Seven cables cross the side of a robot's beam between a moving cable chain and the arm. They must be gripped there, so that tugs from the chain don't reach the connectors.

Positions are measured downward from the middle between two M8 threads, which lie 72 mm above and below it in the beam's flat, 15 mm steel side. The cables run level, against that side:

- 15 mm in diameter at -12 and 3.5
- 14 mm at 18.5 and 33
- 9 mm at 45
- 7 mm at 53.5 and 61

All seven must be held together, whatever their size, and none crushed when the screws are tightened. Edges must not cut the jackets. The beam moves with the arm, so the fixing sees shaking. Weld spatter can fall on it, in a hall at up to 40 °C. We build 30 machines a year, with one clamp each.

Seven cables in four sizes need a stepped underside, which a flat strap can't give. At 30 a year I sinter the clamp in PA12: the saddles cost no tool, and the material is kind to the jackets.

It is a bar 168 x 24 x 23 mm that bridges the cables. Each cable has a round saddle whose roof is 0.5 mm lower than the cable's diameter, so every one is nipped by the same amount. Both ends stand on the beam. Once they touch, tightening the screws further can't crush the cables.

The sides of the saddles are 1 mm wider than the cables, up to 85 % of their height. Neighbouring saddles therefore run into one open channel, and no thin fins are left between them. Above the largest cables 8.5 mm of material remain for bending.

Square edges at the ends of the saddles would cut the jackets, as the cables are pressed 0.5 mm into them and tugged there. So the roof of each saddle opens to both long faces of the bar over a radius of 1 mm. It rises by 0.7 mm, which is more than the nip, and the mouths of neighbouring saddles stay apart.

Two 9 mm holes take the M8 screws, with large washers to spread their load on the plastic. It creeps under them and their preload fades, so they go in with thread lock, which keeps them from shaking loose.

The model, in build123d:

```python
"""Cable clamp. Presses the cables against the beam's side, z = 0; y runs down, and the middle between the two threads is at x = 62, y = 0. The cables' lanes count from the beam's mid-height, 15 lower."""

from build123d import *

CLEAR = {3: 3.4, 4: 4.5, 5: 5.5, 6: 6.6, 8: 9, 10: 11, 12: 13.5, 20: 22}  # ISO 273 medium
BEAM_TOP = 1680
BEAM_H = 210
FEED_Z = 1590
FEED_SCREWS = [(x, z) for x in (-62, 62) for z in (-72, 72)]
BEAM_CABLES = [(15, -27), (15, -11.5), (14, 3.5), (14, 18), (9, 30), (7, 38.5), (7, 46)]  # diameter and lane of the arm's four power cables, the wire feed's and two for signals
CLAMP_W, CLAMP_H, CLAMP_NIP, CLAMP_SADDLE = 24, 23, 0.5, 0.85  # each cable lies in a saddle that begins at this share of its height
CLAMP_EDGE = 1  # radius at both ends of each saddle's roof, so that it doesn't cut the jacket
X, Y, Z = Vector(1, 0, 0), Vector(0, 1, 0), Vector(0, 0, 1)
HANG = (Align.CENTER, Align.CENTER, Align.MAX)
CUT = Mode.SUBTRACT


def facing(point, way):
    """The plane at a point whose normal is that way."""
    return Plane(Vector(point), x_dir=Y if abs(way.X) > 0.99 else X if abs(way.X) < 0.01 else Z.cross(way), z_dir=way)


def level(spots, z):
    return [(x, y, z) for x, y in spots]


def bore(points, way, d, depth):
    """Holes that go in at the points of a face which looks that way."""
    with Locations(*[facing(p, way) for p in points]):
        Cylinder(d / 2, depth, align=HANG, mode=CUT)


CLAMP_SCREWS = FEED_SCREWS[2:]

x, middle = CLAMP_SCREWS[0][0], FEED_Z - BEAM_TOP + BEAM_H / 2
with BuildPart() as clamp:
    with BuildSketch():
        with Locations((x, 0)):
            RectangleRounded(CLAMP_W, 2 * CLAMP_SCREWS[1][1] + CLAMP_W, 4)
    extrude(amount=CLAMP_H)
    with BuildSketch(Plane.YZ):
        for d, lane in BEAM_CABLES:
            with Locations((middle + lane, -CLAMP_NIP)):
                Rectangle(d + 1, 2 * CLAMP_SADDLE * d)
    extrude(amount=2 * x, mode=CUT)
    for d, lane in BEAM_CABLES:  # the round roofs, turned 60 degrees to each side of the top
        saddle = Plane(Pos(x, middle + lane, d / 2 - CLAMP_NIP) * Rot(30, 0, 0))
        with BuildSketch(saddle):
            Rectangle(CLAMP_W, d / 2 + CLAMP_EDGE, align=(Align.CENTER, Align.MIN))
            with Locations((0, d)):
                RectangleRounded(CLAMP_W + 0.1, d, CLAMP_EDGE, mode=CUT)  # wider than the bar, which keeps neighbouring mouths apart
        revolve(axis=Axis(saddle.origin, X), revolution_arc=120, mode=CUT)
    bore(level(CLAMP_SCREWS, CLAMP_H), Z, CLEAR[8], CLAMP_H)

result = clamp.part
```
